A clamshell shell needs its two flat side walls; one drawing does both. Origin: on the closing line, level with the shell pivots. x runs into the shell, z up.

The shell's skin is 1.21 mm steel, rolled to 67.3 mm outside radius about (-15.5, -8), from 22 to 91.5 degrees from straight down. A flat lip runs on to the closing line. It has tabs from 2.5 to 6.5 mm along the lip and from 86.5 to 90 degrees on the curve. A cross tube ends in a 7.9 mm spigot at (43.5, -7). The shell's pivot is at (34, 0), inboard of the wall; its screw and a 9 mm washer go in from outside, past the wall.

The opposite shell's wall lies in the same plane, 0.25 mm behind the closing line. From it a tongue reaches x = 2.95, 14.8 mm tall at its root between z = -39.5 and -24.7, with 45 degree flanks. It must enter freely as the shells close.

The lips close with up to 37 N, in wet sand. 600 a year.

The wall closes the shell's end, places skin and tube, and receives the tongue. Its load lies in its own plane, so 1.52 mm DC01 sheet is stiff enough. It is cut by laser and silver-brazed in.

The back runs at 69.3 mm radius, 2 mm proud of the rolled skin and 1.3 mm proud at the edge of the flat lip. That rim gives the braze a corner and takes the scraping before the skin does. Slots for the two tabs and an 8 mm hole for the tube's spigot place the wall on them. The braze gets 0.05 mm round the spigot, 0.1 mm at each end of a tab and 0.31 mm across its thickness, shared by its two faces.

The closing edge stands 0.25 mm back, so the lips meet first. The notch is 3.2 mm deep with 45 degree flanks and leaves 0.5 mm beyond the tongue's tip. The flanks guide a tongue that comes in high or low. Closed, it has 0.5 mm free above and below, so they stop the shells from sliding past each other only after that much. At the top the wall narrows to an ear of 10.3 mm radius round the tube. Its edge stays 4.6 mm from the pivot's axis, so the 9 mm washer just passes.

The part in build123d (millimetres):

```python
"""Notch side, drawn flat: x as in the brief, y for the brief's z; the sheet's thickness runs along z."""

from math import cos, radians, sin, sqrt
from build123d import *

T12 = 1.21
T15 = 1.52
BRAZE_GAP = 0.1  # at each end of a tab; on the diameter of the spigot's hole
BACK_AT, BACK_R, RIM = (-15.5, -8), 67.3, 2  # the skin's arc; the sides stand proud of it by RIM
LIP_ANGLE = 22
SEAM_GAP = 0.5
SEAM_TOP, SHOULDER, THROAT = -14.4, (35, -8.3), (38.7, -1)
EAR_AT, EAR_R = (43.5, -5.5), 10.3
TONGUE_TOP, TONGUE_LOW, TONGUE_DEPTH = -24.7, -39.5, 3.2
TUBE_AT = (43.5, -7)
SIDE_SEAT = 7.9
LIP_TAB, TOP_TAB = (2.5, 6.5), (86.5, 90)  # skin tabs: mm along the lip, degrees


def polar(r, angle, centre=(0, 0)):
    return (centre[0] + r * cos(radians(angle)), centre[1] + r * sin(radians(angle)))


def on_back(r, angle):
    """A point on an arc about the centre of a shell's back, by its angle from straight down."""
    return polar(r, angle - 90, BACK_AT)


def on_lip(along, r=BACK_R):
    """A point on the flat lip, which runs on from the arc of radius r."""
    return polar(along, 180 + LIP_ANGLE, on_back(r, LIP_ANGLE))


def near(sketch, *points):
    """The corners of a sketch that lie nearest to these points."""
    return [sketch.vertices().sort_by_distance((*p, 0))[0] for p in points]


def side_outline(tongue, proud=0):
    """A shell's side; tongue is 1 for the shell with the tongues, -1 for that with the notches."""
    x, r, ear = SEAM_GAP / 2, BACK_R + RIM + proud, EAR_R + proud
    lip = (x, BACK_AT[1] - sqrt(r**2 - (x - BACK_AT[0]) ** 2))
    nose = (THROAT[0], EAR_AT[1] + sqrt(ear**2 - (EAR_AT[0] - THROAT[0]) ** 2))
    tip = x - tongue * TONGUE_DEPTH
    seam = [(x, TONGUE_LOW), (tip, TONGUE_LOW + TONGUE_DEPTH), (tip, TONGUE_TOP - TONGUE_DEPTH), (x, TONGUE_TOP)]
    with BuildSketch() as outline:
        with BuildLine():
            Polyline(lip, *seam, (x, SEAM_TOP), SHOULDER, THROAT, nose)
            RadiusArc(nose, polar(ear, 0, EAR_AT), ear)
            Line(polar(ear, 0, EAR_AT), on_back(r, 90))
            RadiusArc(on_back(r, 90), lip, r)
        make_face()
        fillet(near(outline, *seam, (x, SEAM_TOP), SHOULDER), 1)
        fillet(near(outline, THROAT, nose), 2.5)
    return outline.sketch


tongue = -1

with BuildPart() as plate:
    extrude(side_outline(tongue), T15, dir=(0, 0, 1))
    with BuildSketch():
        with Locations(TUBE_AT):
            Circle((SIDE_SEAT + BRAZE_GAP) / 2)
        with Locations(on_lip(sum(LIP_TAB) / 2, BACK_R - T12 / 2)):
            Rectangle(LIP_TAB[1] - LIP_TAB[0] + 2 * BRAZE_GAP, T15, rotation=LIP_ANGLE)
        with Locations(on_back(BACK_R - T12 / 2, sum(TOP_TAB) / 2)):
            Rectangle(BACK_R * radians(TOP_TAB[1] - TOP_TAB[0]) + 2 * BRAZE_GAP, T15, rotation=sum(TOP_TAB) / 2)
    extrude(amount=T15, mode=Mode.SUBTRACT)

result = plate.part
```
